Two flat decks of a small walking robot must be held 40 mm apart, inner face to inner face, along their sides. Design the wall that does it. One robot takes four, so 1,600 a year.

Take the line of its deck screws as datum. Each deck has two M3 clearance holes on that line, 29 mm apart. The screws come from outside the body, and once it is closed nobody can reach in to hold a nut. The decks' edge lies 6 mm outboard of the line. A battery opening in the lower deck begins 5 mm inboard of it and must stay free. Along the edge, a lobe of the decks leaves 26 mm free on one side of the middle, and a leg drive 29 on the other.

A leg puts a couple of up to 1.4 N m into the decks, which the walls help to keep in line. Electronics inside need air.

I fold a channel from 1.5 mm 5052-H32: a web with a flange against each deck. Loose pillars would hold the distance but not keep the decks from shifting sideways; a web 48 mm long does both and closes the body. The length fits the free edge and carries the 29 mm screw pitch.

The web's outer face lies 7.5 mm outboard of the screws, so its inner face is flush with the decks' edge. The flanges reach 12.3 mm in from that face, which stops them 0.2 mm short of the battery opening.

Each flange has two 4.25 mm holes for M3 clinch nuts, so the screws need no second hand. The holes are 4.5 mm from the end of the bend, enough for a nut body 6.3 mm across to sit on the flat. Makers of M3 clinch nuts ask for that 4.25 mm, +0.08 and −0, since the shank may measure 4.22; a 4.2 mm hole would be 0.05 mm too small. They also ask for 4.8 mm from the hole's centre to a free edge, and this sets the flanges' reach: at 12 mm they would leave 4.5, which is 0.3 too little. Three slanted slots, 24 × 4 mm, let air through the web.

The model, in FreeCAD:

```python
"""Side wall. y = 0 is the web's outer face and +y runs inboard, so the datum, the line of the deck screws, lies at y = 7.5; z = 0 is midway between the decks."""

import math

import FreeCAD as App
import Part
from FreeCAD import Vector

SHEET = 1.5
BEND_R = SHEET  # every bend has one thickness as its inner radius
BEND_OUT = SHEET + BEND_R
CLINCH_HOLE = 4.25  # +0.08, -0: the shank of an M3 clinch nut may measure 4.22
SERVO_H = 40
WALL_X = 57.5
WALL_L = 48
WALL_SCREW_X = 50
WALL_SCREW_PITCH = 29
WALL_FLANGE = 9.3  # from the end of the bend; it leaves 4.8 from the nuts' centres to the free edge
VENT_L, VENT_W, VENT_PITCH, VENT_SLANT = 24, 4, 12, 60


def bend(x, radius, side):
    """The arc of a bend in the section at x, from the web to the flange on this side."""
    half = SERVO_H / 2 - BEND_OUT
    d = radius * math.sqrt(0.5)
    return Part.Arc(
        Vector(x, BEND_OUT - radius, side * half),
        Vector(x, BEND_OUT - d, side * (half + d)),
        Vector(x, BEND_OUT, side * (half + radius)),
    ).toShape()


def deck_spacer(length, depth, screw_in, screw_pitch, openings):
    """A channel between the decks: its face is y = 0, and its two flanges, with holes for clinch nuts, run to +y."""
    x, half = -length / 2, SERVO_H / 2 - BEND_OUT
    end = BEND_OUT + depth
    outer, inner = SERVO_H / 2, SERVO_H / 2 - SHEET

    def line(y1, z1, y2, z2):
        return Part.LineSegment(Vector(x, y1, z1), Vector(x, y2, z2)).toShape()

    section = Part.Wire([
        line(end, -outer, BEND_OUT, -outer),
        bend(x, BEND_OUT, -1),
        line(0, -half, 0, half),
        bend(x, BEND_OUT, 1),
        line(BEND_OUT, outer, end, outer),
        line(end, outer, end, inner),
        line(end, inner, BEND_OUT, inner),
        bend(x, BEND_R, 1),
        line(SHEET, half, SHEET, -half),
        bend(x, BEND_R, -1),
        line(BEND_OUT, -inner, end, -inner),
        line(end, -inner, end, -outer),
    ])
    channel = Part.Face(section).extrude(Vector(length, 0, 0))

    # round outer corners of the flanges
    corners = [
        e for e in channel.Edges
        if abs(e.CenterOfMass.y - end) < 0.01 and abs(abs(e.CenterOfMass.x) - length / 2) < 0.01
    ]
    channel = channel.makeFillet(6, corners)

    holes = [
        Part.makeCylinder(CLINCH_HOLE / 2, SERVO_H + 2, Vector(side * screw_pitch / 2, screw_in, -SERVO_H / 2 - 1))
        for side in (-1, 1)
    ]
    return channel.cut(holes + openings)


def slot(length, width):
    """A cutter for a slot along x, through the web."""
    r, c = width / 2, (length - width) / 2
    y = -1
    outline = Part.Wire([
        Part.LineSegment(Vector(-c, y, -r), Vector(c, y, -r)).toShape(),
        Part.Arc(Vector(c, y, -r), Vector(c + r, y, 0), Vector(c, y, r)).toShape(),
        Part.LineSegment(Vector(c, y, r), Vector(-c, y, r)).toShape(),
        Part.Arc(Vector(-c, y, r), Vector(-c - r, y, 0), Vector(-c, y, -r)).toShape(),
    ])
    return Part.Face(outline).extrude(Vector(0, SHEET + 2, 0))


vent = slot(VENT_L, VENT_W).rotated(Vector(0, 0, 0), Vector(0, -1, 0), VENT_SLANT)
vents = [vent.translated(Vector(i * VENT_PITCH, 0, 0)) for i in (-1, 0, 1)]

result = deck_spacer(WALL_L, WALL_FLANGE, WALL_X - WALL_SCREW_X, WALL_SCREW_PITCH, vents)
Part.show(result)
```
